On top of a mains transformer, a part carries a small fuse block and holds the wires that leave the coil. The datum is the middle of the fuse block; x runs along the core's edge and y towards the coil.
- Two M6 core bolts at x = ±72.5, y = 22. The core's flat top begins at y = 7.5 and spans x = ±87. The coil begins at y = 37.
- Fuse block: base 40 x 26 mm, two M2.5 screws with nuts at x = ±16, y = 0.
- Looms to be tied down: 9.5 mm thick along y = 0, at x = -62 and -110; 4.5 mm along the outer edge, at x = -38 and -95; 3.5 mm across at x = 32, y = 0; 3.5 mm round the far end at y = 27.
- It must insulate, and bear the heat of a core near 100 °C.
- Annual need: 800.

Glass-epoxy laminate insulates and stays stiff at the core's temperature. A strip 3 mm thick and 45 mm wide is sawn to 200 mm and drilled, so all its edges are straight.

Two 7.5 mm holes put it under the core's own bolts. It overhangs the core by 19 mm, so the fuse block's nuts hang in free air and not against the iron. On the coil's side it stops 3.5 mm short of the bobbin. Beyond the core's end it reaches out 30.5 mm, to hold the looms where they leave.

Each tie needs a 4 mm hole. The thick loom and the crossing leads have pairs of holes 10 mm apart, so that the tie pulls the wires flat on the plate. At the edges a tie needs only one hole, 6.5 mm in, because it goes round the edge.

CAD program (FreeCAD, mm):

```python
"""Fuse plate. Carries the fuse block and the looms that leave the transformer."""

import FreeCAD as App
import Part
from FreeCAD import Vector

CLEAR = {2.5: 2.9, 3: 3.4, 4: 4.5, 6: 7.5}  # clearance holes
TONGUE = 58
LEG = TONGUE / 2
CORE_HOLES = [(a * 2.5 * LEG, b * 2 * LEG) for a in (-1, 1) for b in (-1, 1)]
TAP_PITCH = 8
TAP_PLATE = (165, 45, 3)
TAP_BACK = 22
TAP_HOLES = [(s * 2 * TAP_PITCH, 0) for s in (-1, 1)]
FUSE_PLATE_L, TIE_HOLE, TIE_SPAN = 200, 4, 10  # the plate reaches out past the core's end, to hold the looms
LOOM_TIES, EDGE_TIES, LEAD_TIE, END_TIE, TIE_INSET = (-62, -110), (-38, -95), 32, 27, 6.5
PLATE_EDGE, PLATE_END = (TAP_BACK - TAP_PLATE[1]) / 2, TAP_PLATE[0] / 2 - FUSE_PLATE_L  # the edges that overhang the core
TAP_PLATE_HOLES = {CLEAR[6]: [(x, TAP_BACK) for x, y in CORE_HOLES[::2]], CLEAR[2.5]: TAP_HOLES}
FUSE_PLATE_HOLES = {**TAP_PLATE_HOLES, TIE_HOLE: [*[(x, s * TIE_SPAN / 2) for x in LOOM_TIES for s in (-1, 1)], *[(LEAD_TIE + s * TIE_SPAN / 2, 0) for s in (-1, 1)],
                                                  *[(x, PLATE_EDGE + TIE_INSET) for x in EDGE_TIES], (PLATE_END + TIE_INSET, END_TIE)]}
length = FUSE_PLATE_L
holes = FUSE_PLATE_HOLES

plate = Part.makeBox(length, TAP_PLATE[1], TAP_PLATE[2], Vector(PLATE_END, PLATE_EDGE, -TAP_PLATE[2]))
for d, points in holes.items():
    for x, y in points:
        plate = plate.cut(Part.makeCylinder(d / 2, TAP_PLATE[2] + 2, Vector(x, y, -TAP_PLATE[2] - 1)))

result = plate
Part.show(result)
```
